We need the threaded stem of a levelling foot for a welding table, 1200 a year. It joins the foot's pad to the leg and sets the height by hand.

Datum is the upper face of the pad's boss. A 20 mm bore runs from there 19 mm down and opens into a recess 34 mm across and 3 mm deep in the sole. Nothing may touch the floor there. Above, the leg ends in a 25 mm plate tapped M24 x 3. Its lower face stands 12 mm above the datum with the foot fully in and 52 mm with it fully out, and all its thread must be engaged throughout. An M24 lock nut, 12 mm high, sits between pad and plate and must still be on full thread when the foot is fully in.

The leg brings down up to 8.4 kN. On a sloping floor the pad bears 25 mm off the axis. Expect damp floors and grinding dust.

Fully out, the stem has to span 52 mm and fill 25 mm of plate. At 85 mm it stands 8 mm beyond, of which 2 mm is the end chamfer.

With the foot fully in, the nut rests right on the pad, so full thread is needed down to the shoulder. The tenon below is therefore 19.9 mm across, a little less than the root of M24, and the thread runs out over it. It fits the pad's 20 mm bore with 0.1 mm of play, and at 19 mm long it ends at the recess, where it is welded clear of the floor.

The tenon is also the weakest section. With the pad bearing off centre it sees 8400 x 25 / 774 + 8400 / 311 = about 300 N/mm². S355 bar of this thickness yields at 345, so the margin is small but enough. The stem is turned and threaded from bar, then zinc plated together with its pad against damp.

The part in OpenSCAD (millimetres):

```openscad
// Foot stem. Threaded down to the pad: the thread runs out over the tenon.

$fn = 96;

STEM = 24;
STEM_LENGTH = 85;
TENON = 20;
TENON_PLAY = 0.1;
TENON_LENGTH = 19;

r = STEM / 2;
tenon = (TENON - TENON_PLAY) / 2;

// A solid of revolution about z from [radius, height] points.
module turned(points) {
    rotate_extrude()
        polygon(points);
}

turned([
    [0, -TENON_LENGTH],
    [tenon - 1, -TENON_LENGTH],
    [tenon, 1 - TENON_LENGTH],
    [tenon, 0],
    [r, 0],
    [r, STEM_LENGTH - 2],
    [r - 2, STEM_LENGTH],
    [0, STEM_LENGTH]
]);
```
